- Wall round a mower's blade, open to the front. It keeps stones in and fingers out.
- Datum: blade axis, x forward, depth h down from the deck plate's underside.
- The blade sweeps a 500 mm circle, and its underside lies at h 95.
- The deck plate is 532 mm wide and has a turned-down front lip whose inner face is at x 372.
- A belt guard under the deck ends at 257 mm radius behind the axis and needs its rear shut, down to h 45.
- Frame walls stand 278 mm to each side. A 12 mm wide stiffening bar goes round the outside of the lower edge.
- On each side a pad with an M6 screw, at x 35, h 25, takes 280 N across a slope.
- A stump may push on the rear with 1,200 N.
- Wet grass; 500 a year.

One strip can be the whole wall. I cut it from 3 mm S235 and roll it into a half circle with two straight legs, so there are no joints for grass to catch on, and no press tool is needed. It is welded to the deck plate and coated with it.

The inner radius is 258 mm. That leaves 8 mm to the blade's tips and 1 mm to the belt guard, whose rear it closes. The outside, at 261, leaves 5 mm between the stiffening bar and the frame walls.

The strip is 103 mm deep and ends 8 mm below the blade's underside, so the tips are never exposed at the sides or the rear. The legs run forward to x 369, just short of the front lip.

Each side has a 6.6 mm hole for its pad, cut while the strip is flat. The stump load depends on the deck plate and the bar as well, and has to be tested on the welded deck.

The part in FreeCAD (millimetres):

```python
"""Skirt. A strip rolled half round the blade, with straight legs to the deck's lip; it hangs from z = 0."""

import FreeCAD as App
import Part
from FreeCAD import Vector

CLEAR = {3: 3.4, 4: 4.5, 5: 5.5, 6: 6.6, 8: 9, 10: 11, 12: 13}  # clearance holes
CUT_HEIGHT = 110
CUT_D = 500
DECK_Z = 208
DECK_T = 3
DECK_FRONT = 375
SKIRT_R = CUT_D / 2 + 8
SKIRT_BELOW = 8
DECK_RIM = 5
DECK_HALF = SKIRT_R + DECK_T + DECK_RIM
WEAR_PAD_AT = (35, 180)

front = DECK_FRONT - 2 * DECK_T
outer = SKIRT_R + DECK_T
profile = Part.Wire([
    Part.LineSegment(Vector(front, outer, 0), Vector(0, outer, 0)).toShape(),
    Part.Arc(Vector(0, outer, 0), Vector(-outer, 0, 0), Vector(0, -outer, 0)).toShape(),
    Part.LineSegment(Vector(0, -outer, 0), Vector(front, -outer, 0)).toShape(),
    Part.LineSegment(Vector(front, -outer, 0), Vector(front, -SKIRT_R, 0)).toShape(),
    Part.LineSegment(Vector(front, -SKIRT_R, 0), Vector(0, -SKIRT_R, 0)).toShape(),
    Part.Arc(Vector(0, -SKIRT_R, 0), Vector(-SKIRT_R, 0, 0), Vector(0, SKIRT_R, 0)).toShape(),
    Part.LineSegment(Vector(0, SKIRT_R, 0), Vector(front, SKIRT_R, 0)).toShape(),
    Part.LineSegment(Vector(front, SKIRT_R, 0), Vector(front, outer, 0)).toShape(),
])
skirt = Part.Face(profile).extrude(Vector(0, 0, CUT_HEIGHT - SKIRT_BELOW - DECK_Z + DECK_T))

hole = Part.makeCylinder(
    CLEAR[6] / 2,
    2 * DECK_HALF,
    Vector(WEAR_PAD_AT[0], -DECK_HALF, WEAR_PAD_AT[1] - DECK_Z + DECK_T),
    Vector(0, 1, 0),
)
skirt = skirt.cut(hole)

result = skirt
Part.show(result)
```
